This is the lit front of the sign on top of a vending machine. It closes a steel light box and should glow evenly, without showing the lamps.

Datum is the box's lower left corner. The box is 734 mm wide and its top is at 241. Its lower edge is at 0 as far as x = 242, then steps up to 46. The top corners have a radius of 92, the step's inner corner 16.5, the others 14. Eight posts with M4 threads end in the plane where the part sits: (122, 231), (370, 231), (618, 231), (724, 128), (618, 56), (370, 56), (122, 10) and (10, 103). A separate rim, 20 mm wide, goes over the edge under the same screws.

Two LED bars, 500 mm long, lie 25.5 mm behind, at heights of 108 and 178, from x = 88 to x = 588. Indoors, within 20 K of workshop temperature. 200 a year.

Even light calls for a sheet that scatters it, so the face is opal acrylic, 3 mm thick. Clear sheet would show both bars. But 25.5 mm is too little to blur bars that lie 70 mm apart. Direct light from a long bar falls with the cube of the distance, so midway between the two the sheet gets 2×(25.5/43.3)³ = 0.41, against 1.04 over a bar, or about 40%. Light thrown back inside the box evens out only part of that. The bars also end 126 mm short of the rim on the right and 68 mm short on the left. With them the sign would show two stripes and dark ends. The lamps' designer is therefore asked for flat LED strip in their place, in rows at most 35 mm apart over the whole back of the box, broken only at posts and bolts. Such strip is only about 2 mm high, so it lies some 31 mm behind the face, and midway between two rows the light is about 95% of that over a row. At its very end a row gives only half its light, so the rows run on under the rim to within 5 mm of the walls. Where the rim begins, the ends then still get about 70% of the light in the middle. The box's 1504 cm² take some 4.3 m of strip, or 21 W at 4.8 W a metre, against 12 W for the two bars, and the 12 V supply has room for that. Whether it then looks even has to be tried with the lamps lit. The lamps must change before the sign is made, but the face is the same for either, and the model below holds only the face.

Laser cutting gives the stepped outline and the holes in one pass and leaves a clean edge. The outline is the box's own, so the face ends flush with its walls.

Acrylic grows more with heat than the steel that carries the posts. Over the 714 mm between the outermost posts, 20 K makes a difference of 58×10⁻⁶×714×20 = 0.8 mm, or 0.4 toward each side. The holes are therefore 5 mm for M4 screws, which leaves 0.5 mm all round. The holes nearest the edge keep 7.5 mm of sheet outside them, so they don't crack out easily.

The model, in build123d:

```python
"""Sign face, drawn about the machine's origin: x across, y to the rear, z up.

The box's lower left corner lies at x = -398, z = 1527, and the posts end at y = -290.
"""

import math
from build123d import *

CUT = Mode.SUBTRACT
ROLLED_R = 13.5  # outside radius of the rolled corners
BODY = -255
CROWN = 1570
STEP_X, STEP_Z, STEP_R = -153, 1524, 17  # the front is lower under the sign's left end
SIGN_LEFT = -398
SIGN_RIGHT = 336
SIGN_TOP = 1768
SIGN_R = 92
SIGN_GAP = 3
SIGN_FACE_T = 3
SIGN_POST = 35
SIGN_SCREWS = [(-276, 1758), (-28, 1758), (220, 1758), (326, 1655), (220, 1583), (-28, 1583), (-276, 1537), (-388, 1630)]


def at_y(y):
    """Sketch plane with x across and z up; it extrudes toward the front."""
    return Plane.XZ.offset(-y)


def rounded(corners):
    """Lines and arcs once round the corners (u, v) or (u, v, radius)."""
    points, stops = [Vector(c[0], c[1]) for c in corners], []
    for k, (corner, p) in enumerate(zip(corners, points)):
        a, b = (points[k - 1] - p).normalized(), (points[(k + 1) % len(points)] - p).normalized()
        r, half = (corner[2] if len(corner) > 2 else 0), math.radians(a.get_angle(b)) / 2
        stops.append([p + a * (r / math.tan(half)), p + (a + b).normalized() * (r / math.sin(half) - r), p + b * (r / math.tan(half))] if r else [p])
    edges = []
    for here, following in zip(stops, stops[1:] + stops[:1]):
        edges += [Edge.make_three_point_arc(*here)] if len(here) == 3 else []
        edges += [Edge.make_line(here[-1], following[0])] if (following[0] - here[-1]).length > 1e-5 else []
    return Wire(edges)


def outline(*corners, mode=Mode.ADD):
    add(Face(rounded(corners)), mode=mode)


def holes(points, d):
    add([Face(Wire.make_circle(d / 2, Plane((u, v, 0)))) for u, v in points], mode=CUT)


def sign_outline(inset=0):
    """From the top right corner, against the clock."""
    left, right, top, step = SIGN_LEFT + inset, SIGN_RIGHT - inset, SIGN_TOP - inset, STEP_X - SIGN_GAP - inset
    low, high, small = STEP_Z + SIGN_GAP + inset, CROWN + SIGN_GAP + inset, max(STEP_R - SIGN_GAP - inset, 2)
    return [(right, top, SIGN_R - inset), (left, top, SIGN_R - inset), (left, low, small), (step, low, small), (step, high, ROLLED_R + SIGN_GAP + inset),
            (right, high, small)]


with BuildPart() as face:
    with BuildSketch(at_y(BODY - SIGN_POST)):
        outline(*sign_outline())
        holes(SIGN_SCREWS, 5)
    extrude(amount=SIGN_FACE_T)

result = face.part
```
